A hub on each side of a toy car's large gear serves as its bearing journal, running in a 28 mm bore in a 3 mm frame that starts 0.75 mm from the gear's face. Two keys, 6 x 3 mm in section and 9 mm long, pass flush through the 3 mm gear and both hubs, 8.5 mm to either side of the axis, each with its 6 mm side square to the radius. On the line square to the keys, two rubber bands come through 4.5 mm holes in the gear, 9.5 mm from the axis. The bands give up to 100 N mm. Builders break the parts out of a sheet, where bridges 0.5 mm wide hold them and leave small nibs. Volume: 2,000 a year, assembled without glue.

The keys' length leaves 3 mm for each hub, so it is a laser-cut disc of 3 mm MDF. It reaches 2.25 mm into the frame's bore and stays inside it.

Its diameter is 27.5 mm, for 0.25 mm of play all round. A journal this large is needed to surround the band holes: with 4.5 mm holes at 9.5 mm, only 2 mm of board is left outside them.

A nib on the rim would scrape in the bore. The bridges therefore stand in two recesses 0.4 mm deep, at 45° to the holes and slots, where the disc is least cut away.

The key slots are 5.95 x 2.95 mm with a crush rib in each long side, so the hub stays on its keys by friction. There is no shaft, and the middle is left solid.

The part in FreeCAD (millimetres):

```python
"""Gear hub."""

import math

import FreeCAD as App
import Part
from FreeCAD import Vector

BOARD = 3  # set to each batch of board as measured: every slot follows it
PRESS = 0.05  # a slot's walls are this much closer than what is pressed into it
GRIP, RIB_R = 0.2, 2  # and its crush ribs this much: twice the laser's tolerance, without splitting the board
SLOT = BOARD - PRESS
RIB_PITCH = BOARD - GRIP + 2 * RIB_R
NIB_SUNK, NIB_R, NIB_WAY = 0.4, 1.5, 45  # on a journal a bridge stands in a recess, so that its nib can't rub
HUB_D = 27.5
KEY_W = 6
KEY_R = 8.5  # the band gear's two keys from its axis
BAND_HOLE_D, BAND_HOLE_R = 4.5, 9.5


def disc(radius, x=0, y=0):
    """A round of the board's thickness, halfway through z = 0."""
    return Part.makeCylinder(radius, BOARD, Vector(x, y, -BOARD / 2))


def mortise(width):
    """The hole for a tab or key of this width along x, with a crush rib in each long side."""
    length = width - PRESS
    hole = Part.makeBox(length, SLOT, BOARD, Vector(-length / 2, -SLOT / 2, -BOARD / 2))
    return hole.cut([disc(RIB_R, 0, y) for y in (-RIB_PITCH / 2, RIB_PITCH / 2)])


def hub_holes():
    """Through the band gear and its hubs: two holes for the bands and, square to them, two slots for the keys."""
    slot = mortise(KEY_W)
    holes = [disc(BAND_HOLE_D / 2, x) for x in (BAND_HOLE_R, -BAND_HOLE_R)]
    holes += [slot.translated(Vector(0, y, 0)) for y in (-KEY_R, KEY_R)]
    return holes


diameter = HUB_D
holes = hub_holes()
journal = True

round_piece = disc(diameter / 2)
if journal:
    # the rim's seam goes where a recess removes it
    round_piece.rotate(Vector(0, 0, 0), Vector(0, 0, 1), NIB_WAY)
    nib_way_r = diameter / 2 - NIB_SUNK + NIB_R
    for angle in (NIB_WAY, NIB_WAY + 180):
        a = math.radians(angle)
        holes.append(disc(NIB_R, nib_way_r * math.cos(a), nib_way_r * math.sin(a)))

result = round_piece.cut(holes)
Part.show(result)
```
